Four of these hang a spray tank between a drone's legs. Take as datum the point on the leg's axis that is level with the tank's screws. The leg is a tube of 20 x 1 mm that leans 21° from plumb, its top toward the tank; you may drill it. The tank's wall is upright, 82 mm inward. It has two M5 threaded inserts at the datum's height, 20 mm to either side, with metal faces 10.5 mm across, flush in soft polyethylene.

The tank also carries the battery, some 16 kg in all when full. A 3 g landing therefore puts 120 N on each bracket. It must not creep down the leg under vibration. Fertiliser and pesticide will run over it. The same part should fit all four corners: 1,200 a year.

A level arm has to leave a leaning leg, so the part is a collar with an arm set at 21°, alike fore and aft but for the pinch screw's hole and seat, so that one shape fits every corner. It is milled from 6061 and anodised.

The collar is 28 mm long and 26 mm across, bored to 20.1 mm. It is slit on the side away from the tank and pinched by an M3 screw. Since friction alone could creep, an M3 bolt also crosses collar and leg, 8 mm below the middle.

The pinch screw's seat is spot-faced 6.5 mm across, and 0.1 mm into the lug's side so that it cleans up. On the plain lug the 5.5 mm head wouldn't lie flat: its inner edge would ride 0.2 mm up the 5 mm fillet between collar and lug.

The arm is 12 mm wide and about 13 mm high where it leaves the collar. There 120 N x 69 mm gives 8.3 N m, or some 25 MPa.

Its foot is 54 x 12 mm and 4 mm thick, and lies on both inserts' metal faces, so the screws don't draw them out of the plastic. The screw holes are 6.6 mm, which lets the bracket follow a moulded tank.

The model, in build123d:

```python
"""Tank bracket."""

from functools import cache
from math import cos, radians, sin, tan
from build123d import *

CLEAR = {3: 3.4, 4: 4.5, 5: 5.5}               # clearance holes, ISO 273
LEAD_IN = 0.5
SLIT_W = 1.5
LEG_SPLAY = 21
SKID_X = 325
PAD_D = 30
SKID_Z = PAD_D / 2
LEG_BORE = 20.1
LEG_SOCKET_W = 24
TANK_W = 250
BRACKET_Z, BRACKET_W, BRACKET_COLLAR, BRACKET_LUG, BRACKET_PINCH = 322, 12, (26, 28), (20, 10), 15.5     # collar: across, long; lug: reach, long
BRACKET_FOOT, BRACKET_SCREW, BRACKET_BOLT = (54, 12, 4), 20, -8
BRACKET_SEAT = (6.5, 0.1)                      # spot-face under the pinch screw's head: across, deep
INSERT_HOLE = 6.6
UP = (Align.CENTER, Align.CENTER, Align.MIN)


def outline(corners, plane=Plane.XY):
    """A closed sketch through corners (x, y) or (x, y, radius)."""
    with BuildSketch(plane) as sketch:
        Polygon(*[c[:2] for c in corners], align=None)
        for c in corners:
            if len(c) == 3:
                fillet(sketch.vertices().sort_by_distance((*c[:2], 0))[0], c[2])
    return sketch.sketch


def drill(spots, way, d, depth, point=False, lead=0):
    """Cuts holes that start at the spots and run along way; point: with the drill's cone; lead: a chamfer at the mouth."""
    with Locations(*[Plane(at, z_dir=way).location for at in spots]):
        Cylinder(d / 2, depth, align=UP, mode=Mode.SUBTRACT)
        if lead:
            Cone(d / 2 + lead, d / 2, lead, align=UP, mode=Mode.SUBTRACT)
        if point:
            with Locations((0, 0, depth)):
                Cone(d / 2, 0, 0.3 * d, align=UP, mode=Mode.SUBTRACT)


def leg_x(z):
    """Where a leg's axis passes that height."""
    return SKID_X - (z - SKID_Z) * tan(radians(LEG_SPLAY))


def off_leg(inward, up):
    """(x, z) in a leg's coordinates of a point that lies level inward and plumb above the middle of the bracket's collar."""
    a = radians(LEG_SPLAY)
    return up * sin(a) - inward * cos(a), up * cos(a) + inward * sin(a)


BRACKET_REACH = leg_x(BRACKET_Z) - TANK_W / 2
BRACKET_HOLES = [(x, side * BRACKET_SCREW, z) for x, z in [off_leg(BRACKET_REACH, 0)] for side in (1, -1)]
BRACKET_WAY = (cos(radians(LEG_SPLAY)), 0, -sin(radians(LEG_SPLAY)))


@cache
def make_tank_bracket():
    """The leg runs along Z through the slit collar; the arm lies level, and its foot on two of the tank's inserts."""
    (across, long), (reach, lug), (wide, high, thick) = BRACKET_COLLAR, BRACKET_LUG, BRACKET_FOOT
    r, end, heel = across / 2, long / 2, BRACKET_REACH - thick
    foot = [off_leg(heel, high / 2), off_leg(BRACKET_REACH, high / 2), off_leg(BRACKET_REACH, -high / 2), off_leg(heel, -high / 2)]
    side = [(-r, -end), (r, -end), (r, -lug / 2, 3.5), (reach, -lug / 2, 2), (reach, lug / 2, 2), (r, lug / 2, 3.5), (r, end), (-r, end, 10), *foot, (-r, 0, 5)]
    with BuildPart() as bracket:
        extrude(outline(side, Plane.XZ), amount=LEG_SOCKET_W / 2, both=True)
        with BuildSketch() as plan:
            Circle(r)
            Rectangle(4 * BRACKET_REACH, BRACKET_W)
            fillet(plan.vertices().filter_by_position(Axis.X, -r, r), 5)
        extrude(amount=BRACKET_REACH, both=True, mode=Mode.INTERSECT)
        extrude(outline(foot, Plane.XZ), amount=wide / 2, both=True)
        drill([(0, 0, -end)], (0, 0, 1), LEG_BORE, long, lead=LEAD_IN)
        Box(reach, SLIT_W, long, align=(Align.MIN, Align.CENTER, Align.CENTER), mode=Mode.SUBTRACT)
        drill([(BRACKET_PINCH, BRACKET_W / 2 - BRACKET_SEAT[1], 0)], (0, 1, 0), BRACKET_SEAT[0], BRACKET_W)  # the head clears the fillet
        drill([(BRACKET_PINCH, 0, 0)], (0, 1, 0), CLEAR[3], BRACKET_W)
        drill([(BRACKET_PINCH, 0, 0)], (0, -1, 0), 3, BRACKET_W)  # M3
        drill([(0, r, BRACKET_BOLT)], (0, -1, 0), CLEAR[3], across)
        drill(BRACKET_HOLES, BRACKET_WAY, INSERT_HOLE, thick)
    return bracket.part


result = make_tank_bracket()
```
